Each rotor of a small quadcopter turns on a thin shaft, and at four to an aircraft we need 400,000 a year at toy prices. Heights are from the lower face of the lower bush. Two oil-filled bronze bushes, bored 1.5 mm and 4 across outside, lie at 0 to 2 and 11 to 13. A plastic gear wheel, which also drives the propeller, sits just above the upper one, with its underside at 13.05. It has a blind hole 1.35 across and 6.2 deep for the shaft. The propeller pulls the wheel up with as much as 0.85 N, and the shaft must hold it down. The gear teeth push sideways with up to 1.2 N at 14.7. It runs at up to 6,700 rpm, with a few tenths of end play, in dry air with some dust.

The lift has to end on a bush, so the shaft gets a head, 2.7 mm across and 0.8 thick, that bears under the lower one. On a ring from 1.5 to 2.7 the 0.85 N makes 0.2 MPa.

Turning 400,000 heads from bar would waste metal and time. The head takes about 2.7 mm of 1.46 wire, less than two diameters, so it can be upset in one blow. The steel is stainless 420, which can be hardened against wear and then ground.

The journal is 1.46, for 0.04 of play in the bushes. Tooth force bends it by 1.2 N × 2.7 mm at the upper bush, about 11 MPa, so the bought bush sets the diameter. The last 6 mm are 1.4 across and knurled, to grip in the wheel's 1.35 hole. The shaft is 19.5 long under its head, so when it meets the floor of that hole the rotor has 0.3 of end play.

The part in FreeCAD (millimetres):

```python
"""Rotor shaft. z = 0 is the face of the head that bears under the lower bush; with the wheel's underside at 13.05 it lies 0.25 below that bush."""

import FreeCAD as App
import Part
from FreeCAD import Vector

JOURNAL_D = 1.46
KNURL_D = 1.4
KNURL_L = 6
SHAFT_L = 19.5
SHAFT_HEAD = (2.7, 0.8)


def shaft_profile(journal=JOURNAL_D):
    head, step = SHAFT_HEAD[0] / 2, SHAFT_L - KNURL_L
    return [(0, -SHAFT_HEAD[1]), (head - 0.2, -SHAFT_HEAD[1]), (head, 0.2 - SHAFT_HEAD[1]), (head, 0), (journal / 2, 0), (journal / 2, step - 0.2), (KNURL_D / 2, step),
            (KNURL_D / 2, SHAFT_L - 0.3), (KNURL_D / 2 - 0.15, SHAFT_L), (0, SHAFT_L)]


# the head carries the lift; the thinner end is knurled and drawn plain
points = [Vector(x, 0, z) for x, z in shaft_profile()]
profile = Part.Face(Part.makePolygon(points + points[:1]))
shaft = profile.revolve(Vector(0, 0, 0), Vector(0, 0, 1), 360)

result = shaft
Part.show(result)
```
